- Job: protect the leads and hose where they enter the hollow arm of a folding spraying drone.
- Datum: the shoulder at the bottom of the arm's socket in a cast aluminium root.
- Inward of the shoulder: a throat 7 mm long, 38 mm in bore at the shoulder and 37.6 mm at its far end.
- Outward: a socket of 45.2 mm bore. A carbon tube, 45 mm outside and 39 mm inside, is bonded in it and ends 2 mm from the shoulder.
- The bundle needs a clear way of 30 mm. It rubs here each time the arm folds through 123°, and shakes in flight.
- Fitted from the socket side before the tube; it must then stay put for good.
- Spray chemicals and dust reach it.
- 12,000 a year.

Two hard edges threaten the leads: the mouth of the casting and the cut end of the carbon tube. One soft ring can cover both. EPDM stands up to watery spray and weather, and is compression moulded, parted at the flange.

The sleeve is 38 mm outside, so the tapering throat grips it by up to 0.4 mm. Its 44 mm flange is 2 mm thick and fills the gap between shoulder and tube end, so the tube locks the ring in without glue or a groove.

The bore is 34 mm. That leaves 4 mm over the bundle's way, and puts the rubber 2.5 mm inside the tube's bore, so leads lie on rubber before they reach the carbon edge. Both inner rims are rounded to 0.8 mm.

The part in CadQuery (millimetres):

```python
"""Cable ring. z points outward along the arm; the socket's shoulder is at z = 20."""

import cadquery as cq

TUBE_FROM = 22
ROOT_FROM = 13
SOCKET_FROM = 20
THROAT_D = 38

r = THROAT_D / 2
result = (
    cq.Workplane("XZ")
    .moveTo(r - 2 + 0.8, ROOT_FROM)
    .lineTo(r - 0.5, ROOT_FROM)
    .tangentArcPoint((r, ROOT_FROM + 0.5), relative=False)
    .lineTo(r, SOCKET_FROM)
    .lineTo(r + 3, SOCKET_FROM)
    .lineTo(r + 3, TUBE_FROM)
    .lineTo(r - 2 + 0.8, TUBE_FROM)
    .tangentArcPoint((r - 2, TUBE_FROM - 0.8), relative=False)
    .lineTo(r - 2, ROOT_FROM + 0.8)
    .tangentArcPoint((r - 2 + 0.8, ROOT_FROM), relative=False)
    .close()
    .revolve(360, (0, 0, 0), (0, 1, 0))
)
```
